Two of a small drone's four rotors turn anticlockwise seen from above, and each needs a propeller that lifts 0.20 N at about 15,000 rpm, and 0.22 N at the rear, from a motor giving 1.37 mN m continuously and 2 mN m at its peak, at up to 19,800 rpm. The motor's 1.0 mm plain shaft stands 5.0 mm above the top of its can, which is the datum; the nearest rotor axis is 84 mm away, a fixed rim surrounds the outer side at 43.1 mm radius, and the drone's body rises up to 1 mm above the datum beyond 25 mm radius. Users press a new one on by thumb, with about 30 N, it must hold in air of up to 80% humidity, and 200,000 are needed a year.

Lift within a limited torque calls for a large, slow disc, and the neighbours allow 76.4 mm. That leaves 7.6 mm to the next disc and 4.9 mm to the rim. I expect 1.15 mN m at 0.20 N, so about 1.27 at the rear.

The two blades are widest, about 9 mm, at 11 mm radius and narrow to 3.4 mm at the tip. Their angle falls from about 19° to 7° over that length, because the tip moves faster. The edges keep a 0.4 mm land so that the mould fills. Toward the tips the blades rise, which carries them clear of the body.

PA6 is tough enough for knocks and stretches over a shaft. The bore is 0.96 mm but grips over only 2.2 mm; below that it is relieved to 1.06 mm, which keeps the push near 30 N once the nylon has taken up the moisture of room air. Dry from the mould it is nearly three times as stiff and would need about 100 N, so the propellers must be conditioned before they are packed or fitted. The shaft bottoms in the hub and holds it 0.6 mm off the can.

The weak spot is damp air: nylon swells and relaxes, and at 80% humidity the loosest grip may fall to the 2 mN m peak. That must be tested.

The part in build123d (millimetres):

```python
"""Propeller CCW. z = 0 is the hub's underside, 0.6 mm above the top of the motor's can."""

import functools
from build123d import *

SHAFT_OUT = 5
HUB_D, HUB_H, HUB_GAP, HUB_BORE = 4.2, 6.8, 0.6, 0.96  # the bore's core pin is ground to size it within 0.005, dry as moulded
HUB_GRIP, HUB_RELIEF = 2.2, 1.06  # the bore grips at its deep end only, so that a thumb's 30 N presses it on
DIMPLE_D, DIMPLE_H = 1.2, 0.3  # the gate's mark lies in this dimple on the hub
PIP_D = 1.2
PIP_H = 0.25
PIP_R = 7
BLADE = [(1.0, 1.0, 3.6, -1.0, 2.2, 1.2), (3.4, 2.0, 3.7, -3.2, 1.0, 1.1), (7, 2.8, 3.8, -5.2, 0.6, 1.0), (11, 3.2, 3.8, -5.5, 0.8, 1.0),
         (16, 3.3, 3.8, -4.8, 1.3, 0.9), (21.5, 3.0, 3.7, -3.7, 2.0, 0.9), (27, 2.6, 3.6, -2.8, 2.5, 0.8), (32.5, 2.2, 3.5, -2.1, 2.8, 0.8),
         (38.2, 1.8, 3.4, -1.6, 3.0, 0.7)]
BLADE_EDGE = 0.4  # the edges keep a land so that they fill
LOW = (Align.CENTER, Align.CENTER, Align.MIN)


def outline(points, plane=Plane.XY, radius=0):
    """A polygon on a plane, with its corners rounded."""
    with BuildSketch(plane) as sketch:
        with BuildLine():
            Polyline(*points, close=True)
        make_face()
        if radius:
            fillet(sketch.vertices(), radius)
    return sketch.sketch


def blade_rows(count=19):
    """The blade's rows at even steps along it, on smooth curves through the given ones."""
    slopes = [[(v - u) / (b[0] - a[0]) for u, v in zip(a, b)] for a, b in zip([BLADE[0], *BLADE[:-1]], [*BLADE[1:], BLADE[-1]])]
    rows = []
    for step in range(count):
        radius = BLADE[0][0] + (BLADE[-1][0] - BLADE[0][0]) * step / (count - 1)
        k = max(i for i, row in enumerate(BLADE[:-1]) if row[0] <= radius)
        h = BLADE[k + 1][0] - BLADE[k][0]
        t = (radius - BLADE[k][0]) / h
        rows.append([(1 + 2 * t) * (1 - t) ** 2 * a + t * (1 - t) ** 2 * h * p + t * t * (3 - 2 * t) * b + t * t * (t - 1) * h * q
                     for a, b, p, q in zip(BLADE[k], BLADE[k + 1], slopes[k], slopes[k + 1])])
    return rows


def aerofoil(row, hand):
    """A blade's section: round back, nearly flat face, thickest at a third of the chord."""
    radius, lead_y, lead_z, trail_y, trail_z, thick = row
    at = lambda t, lift: (hand * (lead_y + t * (trail_y - lead_y)), lead_z + t * (trail_z - lead_z) + lift)
    edge, back = BLADE_EDGE / 2, thick - 0.25
    with BuildSketch(Plane.YZ.offset(radius)) as sketch:
        with BuildLine():
            Spline(at(0, edge), at(0.15, 0.85 * back), at(0.4, back), at(0.7, 0.8 * back), at(1, edge))
            Line(at(1, edge), at(1, -edge))
            Spline(at(1, -edge), at(0.5, -0.25), at(0, -edge))
            Line(at(0, -edge), at(0, edge))
        make_face()
    return sketch.sketch


@functools.cache
def propeller(hand):
    r = HUB_D / 2
    with BuildPart() as blade:
        loft([aerofoil(row, hand) for row in blade_rows()])
        if hand < 0:
            _, lead_y, lead_z, trail_y, trail_z, _ = next(row for row in BLADE if row[0] == PIP_R)
            with Locations((PIP_R, hand * (lead_y + trail_y) / 2, (lead_z + trail_z) / 2 - 0.5 - PIP_H)):
                Cone(PIP_D / 2 - 0.1, PIP_D / 2, 0.6 + PIP_H, align=LOW)
    with BuildPart() as part:
        with BuildSketch(Plane.XZ):
            with BuildLine():
                Polyline((0, HUB_H), (0, 0), (r - 0.15, 0), (r, 3.2), (r - 0.02, HUB_H - r + 0.02))
                TangentArc((0, HUB_H), (r - 0.02, HUB_H - r + 0.02), tangent=(1, 0))
            make_face()
        revolve(axis=Axis.Z)
        add([blade.part, blade.part.rotate(Axis.Z, 180)])
        seat = SHAFT_OUT - HUB_GAP  # the shaft bottoms here, which keeps the hub off the can
        revolve(outline([(0, 0), (HUB_RELIEF / 2 + 0.3, 0), (HUB_RELIEF / 2, 0.4), (HUB_RELIEF / 2, seat - HUB_GRIP - 0.2), (HUB_BORE / 2, seat - HUB_GRIP), (HUB_BORE / 2, seat), (0, seat)],
                        Plane.XZ), Axis.Z, mode=Mode.SUBTRACT)
        with Locations((0, 0, HUB_H - DIMPLE_H)):
            Cylinder(DIMPLE_D / 2, 1, align=LOW, mode=Mode.SUBTRACT)
    return part.part


result = propeller(1)
```
